A hand that reaches through a rebar bender's service door for its tools must not get to the belt drive beside them, and this guard, 600 a year, stands in between. Take the motor's axis with the belts at their tightest as datum, x toward the door, y toward the back, and heights from the rack that carries the guard: the motor's pulley is 95.5 mm across, the driven one 320.5 mm at (−393, −261), both rims end at 47.5 mm, a 56 mm hub goes on up toward the motor's end shield, which lies at 61.5 mm round the hub and rises to 82 mm at 160 mm across, and the motor can shift 78 mm toward −x, the first 46 of them to where it runs with new belts. A switch on the door cuts the motor, and its brake then closes. M8 threads wait in the rack at (−118, −244) and (77, 45), and the guard has to come out toward the door with motor and belts in place.

Between pulley rims and motor there are 14 mm of height, enough for a sheet but not for a frame. The guard is folded from 1.5 mm DC01, laser cut and powder coated. Its top is 55 mm up, 6 mm over the rims and 6.5 mm under the motor.

The long wall follows the belts at their tightest, about 11 mm outside the motor's pulley, and ends about where they reach the large one. A short wall closes the side toward the door. The top is 130 mm wide and reaches across the whole motor pulley in that position, open only at the slot for its hub.

A 66 mm slot leaves 5 mm either side of the hub. It is open away from the door, so the motor can shift for tensioning and the guard can be drawn out past the hub.

The slot alone would let fingers in. With new belts the hub stands 46 mm further from the door, and 51 mm of slot would lie open on the door's side of it, over rim and belts, with 27 mm of room under the end shield. So the guard carries a cover on its top, and isn't fitted without it. The cover is a piece of its own, asked of its designer in the same sheet: 100 mm wide, reaching from 10 mm on the far side of the motor's axis to 90 mm on the door's side, where it laps the slot's end by 11 mm, and cut out round the hub at 33 mm radius, open away from the door. Its door end is a half round of 50 mm radius, since with the belts at their tightest it stands 28 mm out past the short wall; square, it would hang over that wall's bolt and hold a corner 40 mm out on the tools' side. Two M4 x 6 hexagon screws with toothed washers hold it, in 4.5 mm slots that run from beside the axis 46 mm toward the door. Their clinch nuts sit under the guard's top in 5.4 mm holes, 42 mm either side of the slot's middle; the heads stay 1.7 mm under the motor, and the screws end 3.5 mm over the rims. They are loosened before the belts are tensioned, and the cover is then set to the hub; left where worn belts had it, it would bare the same 51 mm with new ones. The motor stands over these screws, so they are turned with an open spanner from the door. A long reach over the top or round the far end still gets to the belts and the large pulley; against that there is only the door's switch, which must never be bridged.

Two feet, 40 mm long, are folded outward, toward tools and door, where a spanner reaches the bolts. Elsewhere the walls stay 3 mm off the rack, so only the feet bear.

The model, in build123d:

```python
"""Belt guard. Keeps a hand at the tools off belts and pulleys; it draws out through the door.
Drawn about its corner, which lies at (59, -20) from the motor's axis with the belts at their tightest; z = 0 is its top, 55 over the rack"""

from math import cos, radians, sin, sqrt, tan
from build123d import *

def polar(radius, angle, about=(0, 0)):
    """The point at a radius and angle from another."""
    return (about[0] + radius * cos(radians(angle)), about[1] + radius * sin(radians(angle)))


PANEL_HOLE_D = 10
FAST = dict(module=2.5, pinion=17, wheel=70, face=30, web=12, hub_d=68, hub_l=40, bore=38, keys=1, z=455)
MIDDLE = dict(module=3, pinion=19, wheel=71, face=40, web=14, hub_d=84, hub_l=50, bore=48, keys=1, z=504)
SLOW = dict(module=5, pinion=14, wheel=66, face=60, web=16, hub_d=130, hub_l=70, bore=80, keys=2, z=573)
SLOW_WAY, MIDDLE_WAY, INPUT_WAY = 140, 250, 325  # from each shaft to the next


def centres(stage):
    return stage["module"] * (stage["pinion"] + stage["wheel"]) / 2


SLOW_AT = polar(centres(SLOW), SLOW_WAY)
MIDDLE_AT = polar(centres(MIDDLE), MIDDLE_WAY, SLOW_AT)
INPUT_AT = polar(centres(FAST), INPUT_WAY, MIDDLE_AT)
BELT_CENTRES = 434
MOTOR_Y = 200
MOTOR_AT = (INPUT_AT[0] + sqrt(BELT_CENTRES**2 - (MOTOR_Y - INPUT_AT[1]) ** 2), MOTOR_Y)
TAKE_UP = 46
GUARD_AT, GUARD_WAY = (342, 180), 48  # its corner; its long wall runs beside the belts at their tightest
GUARD_L, GUARD_END, GUARD_W, GUARD_H, GUARD_T = 480, 98, 130, 55, 1.5
GUARD_SLOT_W, GUARD_RELIEF, GUARD_FOOT_L, GUARD_FOOT_W, GUARD_BOLT_OUT = 66, 4, 40, 30, 18
GUARD_WALLS = [(polar(-GUARD_L, GUARD_WAY), GUARD_WAY, GUARD_L, 195), ((0, 0), 90, GUARD_END, 65)]  # from the corner: start, way, length, place of the foot
GUARD_HOLES = [polar(GUARD_BOLT_OUT, way - 90, polar(foot, way, start)) for start, way, _, foot in GUARD_WALLS]
GUARD_NUT_OUT, GUARD_NUT_D = 42, 5.4  # clinch nuts M4 for the cover that is set to the hub: distance from the slot's middle, hole
GUARD_NUTS = [(round(MOTOR_AT[0]) + TAKE_UP - GUARD_AT[0], MOTOR_Y - GUARD_AT[1] + s * GUARD_NUT_OUT) for s in (-1, 1)]  # beside the motor's axis at the belts' tightest
UNDER = (Align.CENTER, Align.CENTER, Align.MAX)


def kinks(outline):
    """The corners of a sketch, without the points at which its edges run smoothly on."""
    def ways(vertex):
        return [edge % end for edge in outline.edges() for end in (0, 1) if (edge @ end - vertex.center()).length < 0.001]

    return [vertex for vertex in outline.vertices() if Vector.cross(*ways(vertex)).length > 0.01]


def guard_top():
    """About the guard's corner, with an open slot in which the motor pulley's hub travels."""
    far = GUARD_WALLS[0][0]
    back = (GUARD_END / tan(radians(GUARD_WAY)) - GUARD_W / sin(radians(GUARD_WAY)), GUARD_END)
    with BuildSketch() as top:
        Polygon(far, (0, 0), (0, GUARD_END), back, polar(GUARD_W, GUARD_WAY + 90, far), align=None)
        with Locations((round(MOTOR_AT[0]) + TAKE_UP + GUARD_SLOT_W / 2 - GUARD_AT[0], MOTOR_Y - GUARD_AT[1])):
            SlotOverall(GUARD_L, GUARD_SLOT_W, align=(Align.MAX, Align.CENTER), mode=Mode.SUBTRACT)
        fillet(kinks(top), GUARD_RELIEF - 1)
    return top.sketch


def guard_wall(length, foot):
    """Along X, folded down from the top at z = 0, with a foot folded out toward -Y."""
    t = GUARD_T
    with BuildPart() as wall:
        with BuildSketch(Plane.YZ.offset(GUARD_RELIEF)) as section:
            Polygon((0, 0), (-2 * t, 0), (-2 * t, t - GUARD_H), (-GUARD_FOOT_W, t - GUARD_H), (-GUARD_FOOT_W, -GUARD_H), (-t, -GUARD_H), (-t, -t), (t, -t), (t, 0), align=None)
            for radius, corners in ((2 * t, ((-2 * t, 0), (-t, -GUARD_H))), (t, ((-t, -t), (-2 * t, t - GUARD_H)))):
                fillet([section.vertices().sort_by_distance(corner)[0] for corner in corners], radius)
        extrude(amount=length - 2 * GUARD_RELIEF)
        with Locations((foot, 0, 2 * t - GUARD_H)), GridLocations(length + GUARD_FOOT_L, 0, 2, 1):
            Box(length, 2 * GUARD_FOOT_W, 2 * t, align=UNDER, mode=Mode.SUBTRACT)
    return wall.part


def at(point, z, turn=0):
    """Upright at a point of the plan."""
    return Location((*point, z), turn)


with BuildPart() as guard:
    extrude(guard_top(), -GUARD_T)
    for start, way, *wall in GUARD_WALLS:
        with Locations(at(start, 0, way)):
            add(guard_wall(*wall))
    with Locations(*GUARD_HOLES):
        Hole(PANEL_HOLE_D / 2)
    with Locations(*GUARD_NUTS):
        Hole(GUARD_NUT_D / 2)

result = guard.part
```
